Two folding blades have to be carried on top of a drone's motor; design the piece that holds them.

- Datum: the rotor axis, z 0 on the motor's flat top, which is 19.6 mm across.
- The 3 mm motor shaft stands 0.8 mm out of that top.
- Two shoulder screws, 2.78 mm across with heads of 5.6 x 1.1 mm, stand at 7.8 mm either side of the axis. They seat in the motor, and the undersides of their heads come to z 6.5.
- Each blade has an eye of 3.6 mm radius and 2.6 mm thickness about its screw, with its middle at z 3.6. It must swing freely by 90° both ways.
- At 8,700 rpm each blade pulls outward with 90 N. Thrust reaches 3.3 N and torque 0.045 N m.
- The motor's thin top should not have to carry the blades' pull.

200,000 are needed a year.

The two 90 N pulls are equal and opposite, so the hub's main job is to tie one screw to the other. It is a rounded bar, 7.8 mm wide and 7.2 mm high, moulded in PA6-GF30.

A slot at each end takes a blade's eye and leaves a strap above and below it, so each screw is held on both sides of its blade. At the screws the straps have about 20 mm² left: 90 / 20 = 4.5 MPa.

The slots are 2.74 mm high at their narrowest, which leaves the 2.6 mm eyes free to swing. A window through the middle removes the thick core; 1.35 mm of wall remains between it and each slot. Two mould slides form window and slots and meet in the middle, so these openings widen slightly toward both sides.

The screw heads sink 0.7 mm into the top, and a 3.1 mm hole centres the hub on the shaft.

The model, in FreeCAD:

```python
"""Propeller hub."""

import math
import FreeCAD as App
import Part
from FreeCAD import Vector

DRAFT = 0.6
BELL_TABLE = 12.4
SHAFT_D = 3
PIVOT_R, HUB_WIDTH, HUB_H, HUB_WINDOW, BLADE_Z, EYE_R, EYE_T, BLADE_PLAY = 7.8, 7.8, 7.2, (5.2, 3.7), 16, 3.6, 2.6, 0.07
PIVOT_D = 2.8
PIVOT_HEAD = (5.6, 1.1)
PIVOT_SINK = 0.7


def tan(degrees):
    return math.tan(math.radians(degrees))


def outline(x0, x1, z0, z1, radius, y, inset=0):
    """An upright wire at y around a rounded oblong, moved inward by inset."""
    x0, x1, z0, z1 = x0 + inset, x1 - inset, z0 + inset, z1 - inset
    r = max(radius - inset, 0.3)
    centres = [(x1 - r, z0 + r, -90), (x1 - r, z1 - r, 0), (x0 + r, z1 - r, 90), (x0 + r, z0 + r, 180)]
    turns = []
    for x, z, start in centres:
        angles = [math.radians(start + step) for step in (0, 45, 90)]
        turns.append([Vector(x + r * math.cos(a), y, z + r * math.sin(a)) for a in angles])
    edges = []
    for turn, following in zip(turns, turns[1:] + turns[:1]):
        edges.append(Part.Arc(*turn).toShape())
        edges.append(Part.LineSegment(turn[2], following[0]).toShape())
    return Part.Wire(edges)


def hub_openings(y0, y1):
    """The window and the two blade slots, widening from y0 to y1."""
    middle, slot = BLADE_Z - BELL_TABLE, EYE_T / 2 + BLADE_PLAY
    shapes = [(-HUB_WINDOW[0] / 2, HUB_WINDOW[0] / 2, middle - 0.2 - HUB_WINDOW[1] / 2, middle - 0.2 + HUB_WINDOW[1] / 2, 0.3)]
    shapes += [(x0, x1, middle - slot, middle + slot, 0.2) for x0, x1 in ((PIVOT_R - EYE_R - 0.25, 14), (-14, EYE_R + 0.25 - PIVOT_R))]
    growth = abs(y1 - y0) * tan(DRAFT)
    return [Part.makeLoft([outline(*shape, y0), outline(*shape, y1, -growth)], True, True) for shape in shapes]


# drafted body: a straight middle between two half cones
low = HUB_WIDTH / 2
high = low - HUB_H * tan(DRAFT)
section = Part.makePolygon([
    Vector(-PIVOT_R, -low, 0),
    Vector(-PIVOT_R, low, 0),
    Vector(-PIVOT_R, high, HUB_H),
    Vector(-PIVOT_R, -high, HUB_H),
    Vector(-PIVOT_R, -low, 0),
])
middle = Part.Face(section).extrude(Vector(2 * PIVOT_R, 0, 0))
half_cone = Part.makeCone(low, high, HUB_H, Vector(0, 0, 0), Vector(0, 0, 1), 180)
ends = [
    half_cone.rotated(Vector(0, 0, 0), Vector(0, 0, 1), -90 * side).translated(Vector(side * PIVOT_R, 0, 0))
    for side in (1, -1)
]
hub = middle.multiFuse(ends).removeSplitter()

top_edges = [e for e in hub.Edges if e.CenterOfMass.z > HUB_H - 0.01]
hub = hub.makeFillet(0.6, top_edges)

hub = hub.cut(hub_openings(0, 5))
hub = hub.cut(hub_openings(0, -5))

for x in (PIVOT_R, -PIVOT_R):
    hub = hub.cut(Part.makeCylinder(PIVOT_D / 2, HUB_H + 2, Vector(x, 0, -1)))
    hub = hub.cut(Part.makeCylinder(PIVOT_HEAD[0] / 2 + 0.05, PIVOT_SINK + 1, Vector(x, 0, HUB_H - PIVOT_SINK)))

hub = hub.cut(Part.makeCylinder((SHAFT_D + 0.1) / 2, BLADE_Z - BELL_TABLE + 1, Vector(0, 0, -1)))  # pilot on the motor shaft

result = hub
Part.show(result)
```
